Cast resin won't hold a thread that is tightened hard, so the housing of a gas-filled switch needs metal threads cast into it. One design must serve all ten places.

- Four take M8 bolts that close the housing, three take M8 bolts for a steel mounting plate. These bolts reach 10.4 mm in, through 9 mm holes in the clamped part.
- Three are taps for a voltage indicator, with a prescribed thread of M8 × 14. A 2 mm wire is soldered to the side of each, 10 mm from the mouth.
- The shallowest place is a resin boss 27 mm deep and 24 mm in diameter at its bottom. Resin must close the insert's far end.
- Gas lifts the housing's lid: 0.04 MPa × 169,000 mm² = 6.8 kN over 16 bolts, about 425 N each, besides the tightening.
- The insert must neither turn nor pull out.
- 20,000 a year.

Turning is what a smooth round insert would do under a wrench, so I start from hexagon brass bar, 14 mm across flats. The flats lock it in the resin without any milling or knurling, and one of them gives the indicator's wire a flat place to be soldered. Free-cutting brass suits the 20,000 a year: saw, groove, drill and tap.

Against pulling out there is a groove 3 mm wide, cut down to 11 mm diameter near the closed end. The hexagon behind it bears on the resin with 170 − 95 = 75 mm², so the gas load gives 425 / 75 = 5.7 MPa. The tightening force hardly reaches that shoulder, because the mouth is flush and the clamped part sits directly on the brass.

The length is 22 mm. The M8 × 14 thread needs a tap run-out and a drill point, which end 19.8 mm down. That leaves a closed floor of about 2 mm, so no resin runs into the thread, and 5 mm of resin below it in the shallowest boss.

The model, in CadQuery:

```python
"""Insert. M8 x 14, for the mounting plate, the flange's end bolts and the indicator taps."""

import math

import cadquery as cq

PITCH = {4: 0.7, 6: 1, 8: 1.25, 10: 1.5}
THREAD_LEAD = 0.2  # tapped holes are countersunk so far beyond the thread
INSERT_THREAD = (8, 14)
INSERT_HEX, INSERT_L = 14, 22


def tap_drill(size):
    return round(size - PITCH[size], 1)


def tapped(size, length):
    """The room of a blind tapped hole that enters at z = 0 and runs down, with its tap drill."""
    core, floor = tap_drill(size), -length - 3 * PITCH[size]
    return (
        cq.Workplane("XZ")
        .polyline([
            (0, 0), (0, floor - 0.3 * core), (core / 2, floor), (core / 2, -length), (size / 2, -length), (size / 2, -THREAD_LEAD),
            (size / 2 + THREAD_LEAD, 0),
        ])
        .close()
        .revolve(360, (0, 0), (0, 1))
    )


def tube(outside, bore, length):
    return cq.Workplane("XY").circle(outside / 2).circle(bore / 2).extrude(length)


def insert_blank():
    groove = 3
    return (
        cq.Workplane("XY")
        .polygon(6, INSERT_HEX / math.cos(math.pi / 6))
        .extrude(-INSERT_L)
        .cut(tube(2 * INSERT_HEX, INSERT_HEX - groove, groove).translate((0, 0, groove - INSERT_L)))
    )


result = insert_blank().cut(tapped(*INSERT_THREAD))
```
